Under a robotic mower, two blades sweep a circle of 140 mm radius, and a guard that moves up and down with the cutter motor must keep stones and feet from them sideways, even when the mower pushes with 107 N. Heights count from the underside of the motor's cup, where four 8 mm spacers on a 50 mm circle hold the guard, with the cutter at its highest, from where it goes 10 mm down: the blades' lower faces run 23.4 mm below, a fixed drum of 80 mm diameter ends 6.6 above, an adjusting screw's head, turned with a socket from below, hangs 22 above at 52 mm ahead of the axis, and castors sweep to 150 mm from the axis. A 34 mm hub is already on the shaft when the guard is fitted; 10,000 a year, in wet grass.

Blades at 140 mm and castors at 150 mm leave a narrow ring, so the skirt has an outside radius of 147 mm and a wall of 2.4 mm. That keeps about 4 mm to the blades. Its edge lies 28.4 mm below the cup, 5 mm under the blades.

Polypropylene takes knocks without cracking and sheds wet grass. To stiffen the dish against the 107 N, sixteen ribs, 18 mm high near the centre, run out over the shoulder to the skirt. They stand on top, where no grass collects against the blades. They start from a ring just outside the fixed drum, 1.5 mm clear of it, and stay below the adjusting screw's head. Whether the skirt then keeps off the blades is to be tested.

The centre hole is 35.5 mm, so the shield passes over the hub. A 17 mm port lets the socket through to the screw.

CAD program (CadQuery, mm):

```python
"""Blade shield."""

import math
import cadquery as cq

WALL = 3
CORE_DRAFT = 0.6  # of bosses, ribs and pins
CUT_Z = 40
HUB_D = 34
CUTTER_FACE_Z = 68
CUTTER_PCD = 50
CUTTER_GASKET_FITTED = 1.6
CUP_Z = CUTTER_FACE_Z - CUTTER_GASKET_FITTED - WALL
EAR_REACH = 52
SHIELD_R, SHIELD_LOW, SHIELD_T, SHIELD_PORT_D = 147, CUT_Z - 5, 2.4, 17  # its skirt reaches 5 below the blades
SHIELD_RING_R, SPACER_D = 42.4, 8  # spacers carry the motor screws' force past shield, cup and gasket
SHIELD_RIBS, SHIELD_RIB_H, SHIELD_RIB_R = 16, 18, SHIELD_R - 1.5  # they run out over the shoulder, and hold the skirt off the blades when it meets a stone
tan = lambda degrees: math.tan(math.radians(degrees))


def turned(*outline):
    """A solid of revolution about z from (diameter, z) corners."""
    points = [(d / 2, z) for d, z in outline]
    return cq.Workplane("XZ").polyline(points).close().revolve(360, (0, 0, 0), (0, 1, 0))


def rib(start, end, root, tip, thick):
    """A drafted web along x, between two heights."""
    top = thick / 2 - abs(tip - root) * tan(CORE_DRAFT)
    return (
        cq.Workplane("YZ")
        .workplane(offset=start)
        .polyline([(-thick / 2, root), (thick / 2, root), (top, tip), (-top, tip)])
        .close()
        .extrude(end - start)
    )


def shield_dish(inset):
    low = SHIELD_LOW - CUP_Z - bool(inset)
    dish = turned(
        (0, low),
        (2 * (SHIELD_R - inset), low),
        (2 * (SHIELD_R - 1 - inset), -7 - inset),
        (2 * 48, -inset),
        (0, -inset),
    )
    # the shoulder is the middle one of the three rims
    return dish.edges(cq.selectors.RadiusNthSelector(1)).fillet(8 - inset)


r = SHIELD_RING_R

# they keep the skirt down when a foot pushes it
ribs = turned((2 * r - 2.1, -1), (2 * r + 2.1, -1), (2 * r + 1.7, SHIELD_RIB_H), (2 * r - 1.7, SHIELD_RIB_H))
web = rib(r, SHIELD_R, -15, SHIELD_RIB_H, 2.2)
for k in range(SHIELD_RIBS):
    ribs = ribs.union(web.rotate((0, 0, 0), (0, 0, 1), (k + 0.5) * 360 / SHIELD_RIBS))
ribs = ribs.intersect(
    turned((0, -15), (2 * SHIELD_RIB_R, -15), (2 * SHIELD_RIB_R - 0.6, 0), (2 * r + 10, SHIELD_RIB_H), (0, SHIELD_RIB_H))
)

hub = cq.Workplane("XY", origin=(0, 0, -6)).circle((HUB_D + 1.5) / 2).extrude(7)
spacers = (
    cq.Workplane("XY", origin=(0, 0, -6))
    .polarArray(CUTTER_PCD / 2, 45, 360, 4)
    .circle((SPACER_D + 0.2) / 2)
    .extrude(7)
)
port = (
    cq.Workplane("XY", origin=(0, -EAR_REACH, -8))
    .circle((SHIELD_PORT_D - 0.2) / 2)
    .extrude(SHIELD_RIB_H + 9, taper=-CORE_DRAFT)
)

shield = shield_dish(0).union(ribs).cut(shield_dish(SHIELD_T)).cut(hub).cut(spacers).cut(port)

result = shield
```
